An aluminium radio box needs a removable cover that keeps it sealed to IP67.

The box's open side measures 133 × 377 mm over its 2 mm walls, and the cover must land on their edges. Just inside, a rim carries ten M3 threads, which run right through it into the box. From the centre of the opening they lie at ±58.5 mm across and at 0, ±89 and ±178 mm along. A foam gasket on the rim pushes back with about 1.2 N per millimetre of its length and is squeezed by 1 mm.

Technicians take the cover off in the field with a hex key. Nothing is mounted on it. Our tumbler can't take pieces over 350 mm. Annual need: 200.

Nothing hangs on this cover, so a flat plate is enough. It is laser-cut from 2 mm 5052, the same metal as box walls usually are, to the box's 133 × 377 mm outline with 3 mm corners. Ten 3.4 mm holes match the rim's threads. With plain screws these holes would miss IP67: the screws pierce the gasket, and water can creep under a plain head, down the hole and along the thread into the box. So each of the ten screws has an M3 bonded sealing washer under its head. Technicians must put all ten washers back with the cover, and replace any whose rubber is torn.

The gasket's push decides the thickness. The longest span between screws is 117 mm, across the ends. Taken as a fixed strip 20 mm wide, it bows about 1.2 × 117⁴ / (384 × 70,000 × 13.3) = 0.6 mm. That still leaves 0.4 mm of squeeze, but the ends are where the immersion test should look first. Along the sides the span is 89 mm and the bow about 0.2 mm.

At 377 mm the plate is too long for the tumbler, so a chamfer mill breaks its edges before powder coating.

CAD program (FreeCAD, mm):

```python
"""Right lid."""

import FreeCAD as App
import Part
from FreeCAD import Vector

SIDES = (-1, 1)
CLEAR = {3: 3.4, 4: 4.5, 5: 5.5, 6: 6.6, 8: 9, 12: 12.2, 16: 16.2, 20: 20.2}
BOX_T = 2
LID_SCREW_IN = 8
RIGHT_BOX = (133, 377, 86)
RIGHT_LID_SCREWS = [(x * (RIGHT_BOX[0] / 2 - LID_SCREW_IN), k * 89) for x in SIDES for k in range(-2, 3)]


def drilled(shape, spots, d, depth):
    holes = [Part.makeCylinder(d / 2, depth, Vector(x, y, 0)) for x, y in spots]
    return shape.cut(holes)


def rounded(width, height, radius, thickness):
    plate = Part.makeBox(width, height, thickness, Vector(-width / 2, -height / 2, 0))
    corners = [e for e in plate.Edges if e.BoundBox.ZLength > thickness / 2]
    return plate.makeFillet(radius, corners)


size = RIGHT_BOX
screws = RIGHT_LID_SCREWS

part = rounded(*size[:2], 3, BOX_T)
part = drilled(part, screws, CLEAR[3], BOX_T)  # a bonded sealing washer under each screw's head closes these

result = part
Part.show(result)
```
